- Job: join a gripper's base to its head and carry the drive between them. Heights are from the base seam.
- Base: 124 mm across, with a 122 mm lip standing 1.5 mm up. Three M8 × 30 from above into threads at radius 53, at 90, 210 and 330°; 3 mm pin at radius 46.4, 90°.
- Head: goes on after the M8 screws, which it overhangs. It seats at 110 mm and has a 38 mm centring bore in a 2 mm floor. Six M3 at radius 32.5, 22° each side of 60, 180 and 300°; 3 mm pin at radius 34, 180°.
- Drive: hangs from a face at 108 mm by a 22 mm pilot and four M3 on 28 mm. It is up to 51 mm across and reaches down to 10 mm. Leads need 8 mm around it.
- Angle sensor: 17 × 16 × 1 mm board just below the head seat, its chip at radius 34, 0°, its middle 4.5 mm further in, its plug hanging down at radius 24.5. Two M2 screws hold it, 32.5 mm out along the 0° line and 5.5 mm each side of it.
- Load: 10 N m bending.
- Needed: 300 yearly.

A tube that is wide at the base and narrow round the drive suits turning. I use 6061 from a sawn slug; a casting tool wouldn't pay at 300 a year.

The waist is 73 mm outside with a 1.8 mm wall, leaving 9.2 mm round the 51 mm drive for leads. Bending of 10 N m gives only about 1.4 MPa there, so strength doesn't set the wall. From the waist, a concave R100 arc runs out to the 124 mm base.

A 2 mm deck closes the top. It has the drive's pilot hole and a 38 mm spigot that centres the head. Around the deck the neck is 6 mm thick, enough for the M3 threads. The sensor lies in a 1.2 mm pocket with a window for its plug.

The M8 heads need a flat seat and a straight path for the key. Three R20 scallops cut into the flare give both, with their floor at 18.5 mm. The inside is milled to follow their backs, which takes out mass the lathe can't reach.

The part in FreeCAD (millimetres):

```python
"""Body."""

import FreeCAD as App
import Part
from FreeCAD import Vector
from math import cos, radians, sin, sqrt

WALL = 1.8  # of base, body and head
EDGE = 0.3  # broken edges and small lead-ins
SPIGOT_PLAY = 0.04
PRESS_FIT = 0.03
FLOAT_PLAY = 0.02
REAM_STOCK, REAM_SHORT = 0.2, 0.6  # of a reamed hole's pilot, across and in depth
POCKET_R = 6.5
CLEAR = {2: 2.4, 2.5: 2.9, 3: 3.4, 4: 4.5, 5: 5.5, 6: 6.6, 8: 8.4}
DOWEL_D = 3
DOWEL_IN = 4.5
DOWEL_HOLE = 4  # depth of the hole that slips over a dowel
BASE_D = 124
LIP_D, LIP_H = 122.2, 1.5  # stepped seam
BOLT_R = 53
BOLT_ANGLES = (90, 210, 330)
LUG_W, LUG_TIPS, BASE_DOWEL_R = 13, (50.5, 51.5, 51.5), 46.4  # the first lug is longer and takes the dowel
BODY_H, WAIST_D, WAIST_Z, FLARE_R, SHOULDER_BLEND = 110, 73, 83, 100, 4
SCALLOP_R, SCALLOP_AT, SCALLOP_Z = 20, 65.5, 18.5
SKIRT_H, LOBE_TOP = 16, 39  # milled room inside the skirt and the flare
BODY_BORE, NECK_BORE, NECK_H = 87, 58, 6
NECK_SCREW_R, NECK_SCREW_SPREAD = 32.5, 22  # six M3, one each side of each angle in POST_ANGLES
DECK_T, DECK_SPIGOT_D, DECK_SPIGOT_H = 2, 38, 1.5  # the drive hangs under this deck, whose spigot centres the head
SENSOR_BOARD, SENSOR_X, SENSOR_PLAY, SENSOR_DEPTH = (17, 16, 1, 3), -4.5, 0.2, 1.2  # length, width, thickness, corners; its middle, from the chip
SENSOR_SCREW_X, SENSOR_SCREW_Y, SENSOR_PLUG_X = -1.5, 5.5, -9.5
SENSOR_WINDOW = (15, 6.5)
PIVOT_R = 34
POST_ANGLES = (60, 180, 300)
GEARBOX_PILOT = 22
GEARBOX_PCD = 28
FLARE_CENTRE = (WAIST_D / 2 + FLARE_R, WAIST_Z)


def around(radius, *angles):
    return [(radius * cos(radians(a)), radius * sin(radians(a))) for a in angles]


DIAGONALS = (45, 135, 225, 315)
BOLTS = around(BOLT_R, *BOLT_ANGLES)
NECK_SCREWS = around(NECK_SCREW_R, *[a + side * NECK_SCREW_SPREAD for a in POST_ANGLES for side in (-1, 1)])
BASE_DOWEL, NECK_DOWEL = around(BASE_DOWEL_R, BOLT_ANGLES[0]), around(NECK_SCREW_R + DOWEL_D / 2, POST_ANGLES[1])
SENSOR_SCREWS = [(SENSOR_SCREW_X, side * SENSOR_SCREW_Y) for side in (-1, 1)]
SENSOR_TAPS = [(PIVOT_R + x, y) for x, y in SENSOR_SCREWS]
GEARBOX_SCREWS = around(GEARBOX_PCD / 2, *DIAGONALS)


def drill(part, spots, d, start, end):
    """Upright holes from one height to another."""
    return part.cut([Part.makeCylinder(d / 2, abs(end - start), Vector(x, y, min(start, end))) for x, y in spots])


def ream(part, spots, d, start, end):
    """Blind reamed holes; the drill goes a little deeper than the reamer."""
    part = drill(part, spots, d, start, end)
    return drill(part, spots, round(d - REAM_STOCK, 1), start, end + REAM_SHORT * (1 if end > start else -1))


def short_arc(start, end, centre):
    """The arc between two points round a centre, the short way."""
    out = (start - centre) + (end - centre)
    return Part.Arc(start, centre + out.normalize() * (start - centre).Length, end).toShape()


def room_plan(radius, notches):
    """The plan of a round room with notches, every corner rounded for the cutter.

    A notch has its angle, the centre of its left corner's rounding and the edges of its back, drawn on the x axis.
    """
    turned = []
    for angle, (x, y), back in notches:
        right, left = Vector(x, -y, 0), Vector(x, y, 0)
        rim = radius / (radius - POCKET_R)
        edges = [short_arc(right * rim, back[0].Vertexes[0].Point, right), *back,
                 short_arc(back[-1].Vertexes[-1].Point, left * rim, left)]
        turned.append([e.rotated(Vector(0, 0, 0), Vector(0, 0, 1), angle) for e in edges])
    outline = []
    for notch, following in zip(turned, turned[1:] + turned[:1]):
        outline += notch
        outline.append(short_arc(notch[-1].Vertexes[-1].Point, following[0].Vertexes[0].Point, Vector(0, 0, 0)))
    return Part.Wire(outline)


def lug_room():
    """The plan of the room round the three screw lugs in the body's skirt."""
    radius, side = BASE_D / 2 - WALL, LUG_W / 2
    y = side + POCKET_R
    x = sqrt((radius - POCKET_R) ** 2 - y ** 2)
    notches = []
    for angle, tip in zip(BOLT_ANGLES, LUG_TIPS):
        right, left = Vector(tip, -side, 0), Vector(tip, side, 0)
        back = [Part.LineSegment(Vector(x, -side, 0), right).toShape(),
                Part.Arc(right, Vector(tip - side, 0, 0), left).toShape(),
                Part.LineSegment(left, Vector(x, side, 0)).toShape()]
        notches.append((angle, (x, y), back))
    return room_plan(radius, notches)


def flare_r(z, wall=0):
    """Radius of the body's flare at a height, outside or one wall further in."""
    return FLARE_CENTRE[0] - sqrt((FLARE_R + wall) ** 2 - (z - WAIST_Z) ** 2)


def flare_z(r, wall=0):
    return WAIST_Z - sqrt((FLARE_R + wall) ** 2 - (FLARE_CENTRE[0] - r) ** 2)


def flare_room(z):
    """The plan of the room inside the flare, round the backs of the three scallops."""
    radius, scallop = flare_r(z, WALL), SCALLOP_R + WALL
    reach = scallop + POCKET_R
    x = ((radius - POCKET_R) ** 2 + SCALLOP_AT ** 2 - reach ** 2) / (2 * SCALLOP_AT)
    y = sqrt((radius - POCKET_R) ** 2 - x ** 2)
    end_x, end_y = SCALLOP_AT + (x - SCALLOP_AT) * scallop / reach, y * scallop / reach
    back = [short_arc(Vector(end_x, -end_y, 0), Vector(end_x, end_y, 0), Vector(SCALLOP_AT, 0, 0))]
    return room_plan(radius, [(angle, (x, y), back) for angle in BOLT_ANGLES])


def sensor_pocket(play=0):
    length, width = SENSOR_BOARD[0] + 2 * play, SENSOR_BOARD[1] + 2 * play
    corner = Vector(PIVOT_R + SENSOR_X - length / 2, -width / 2, BODY_H - SENSOR_DEPTH)
    pocket = Part.makeBox(length, width, SENSOR_DEPTH, corner)
    upright = [e for e in pocket.Edges if e.BoundBox.ZLength > SENSOR_DEPTH / 2]
    return pocket.makeFillet(SENSOR_BOARD[3] + play, upright)


def sensor_opening(sizes, x=0):
    length, width = sizes
    x, r, y = PIVOT_R + x, width / 2, (length - width) / 2
    z = BODY_H - DECK_T
    a, b, c, d = Vector(x + r, -y, z), Vector(x + r, y, z), Vector(x - r, y, z), Vector(x - r, -y, z)
    outline = Part.Wire([
        Part.LineSegment(a, b).toShape(),
        Part.Arc(b, Vector(x, y + r, z), c).toShape(),
        Part.LineSegment(c, d).toShape(),
        Part.Arc(d, Vector(x, -y - r, z), a).toShape(),
    ])
    return Part.Face(outline).extrude(Vector(0, 0, DECK_T))


BAND_H = flare_z(BASE_D / 2 - SHOULDER_BLEND, SHOULDER_BLEND)
FLARE_FOOT = WAIST_Z - (WAIST_Z - BAND_H) * FLARE_R / (FLARE_R + SHOULDER_BLEND)
BODY_OUTSIDE = [(BASE_D / 2 - EDGE, 0), (BASE_D / 2, EDGE), (BASE_D / 2, BAND_H), (flare_r(FLARE_FOOT), FLARE_FOOT), (flare_r(BODY_H), BODY_H)]
BODY_INSIDE = [(LIP_D / 2, 0), (LIP_D / 2, LIP_H), (BODY_BORE / 2, LIP_H), (BODY_BORE / 2, flare_z(BODY_BORE / 2, WALL)),
               (WAIST_D / 2 - WALL, WAIST_Z), (WAIST_D / 2 - WALL, BODY_H - NECK_H), (NECK_BORE / 2, BODY_H - NECK_H), (NECK_BORE / 2, BODY_H - DECK_T)]
DECK_TOP, DECK_SPIGOT_R = BODY_H + DECK_SPIGOT_H, (DECK_SPIGOT_D - SPIGOT_PLAY) / 2
DECK_SECTION = [(GEARBOX_PILOT / 2 + EDGE, BODY_H - DECK_T), (GEARBOX_PILOT / 2, BODY_H - DECK_T + EDGE), (GEARBOX_PILOT / 2, DECK_TOP),
                (DECK_SPIGOT_R - EDGE, DECK_TOP), (DECK_SPIGOT_R, DECK_TOP - EDGE), (DECK_SPIGOT_R, BODY_H)]

outside = [Vector(r, 0, z) for r, z in BODY_OUTSIDE]
inside = [Vector(r, 0, z) for r, z in BODY_INSIDE]
deck = [Vector(r, 0, z) for r, z in DECK_SECTION]
flare_centre = Vector(FLARE_CENTRE[0], 0, FLARE_CENTRE[1])
shoulder_centre = Vector(BASE_D / 2 - SHOULDER_BLEND, 0, BAND_H)

section = Part.Wire([
    *Part.makePolygon(inside[3::-1] + outside[:3]).Edges,
    short_arc(outside[2], outside[3], shoulder_centre),
    short_arc(outside[3], outside[4], flare_centre),
    *Part.makePolygon([outside[4]] + deck[::-1] + inside[:3:-1]).Edges,
    short_arc(inside[4], inside[3], flare_centre),
])
body = Part.Face(section).revolve(Vector(0, 0, 0), Vector(0, 0, 1), 360)
body = drill(body, around(SCALLOP_AT, *BOLT_ANGLES), 2 * SCALLOP_R, SCALLOP_Z, WAIST_Z)
skirt_room = Part.Face(lug_room().translated(Vector(0, 0, LIP_H))).extrude(Vector(0, 0, SKIRT_H - LIP_H))
body = body.cut(skirt_room)
levels = [SKIRT_H + (LOBE_TOP - SKIRT_H) * k / 6 for k in range(7)]
lobes = Part.makeLoft([flare_room(z).translated(Vector(0, 0, z)) for z in levels], True, False, False, 8)
body = body.cut(lobes)
body = drill(body, BOLTS, CLEAR[8], LIP_H, SCALLOP_Z)
body = ream(body, BASE_DOWEL, DOWEL_D + FLOAT_PLAY, LIP_H, LIP_H + DOWEL_HOLE)
body = drill(body, NECK_SCREWS, 3, BODY_H, BODY_H - NECK_H)
body = ream(body, NECK_DOWEL, DOWEL_D - PRESS_FIT, BODY_H, BODY_H - DOWEL_IN)
body = drill(body, GEARBOX_SCREWS, CLEAR[3], DECK_TOP, BODY_H - DECK_T)
body = body.cut(sensor_pocket(SENSOR_PLAY))
body = body.cut(sensor_opening(SENSOR_WINDOW, SENSOR_PLUG_X))
body = drill(body, SENSOR_TAPS, 2, BODY_H, BODY_H - NECK_H)

result = body.removeSplitter()
Part.show(result)
```
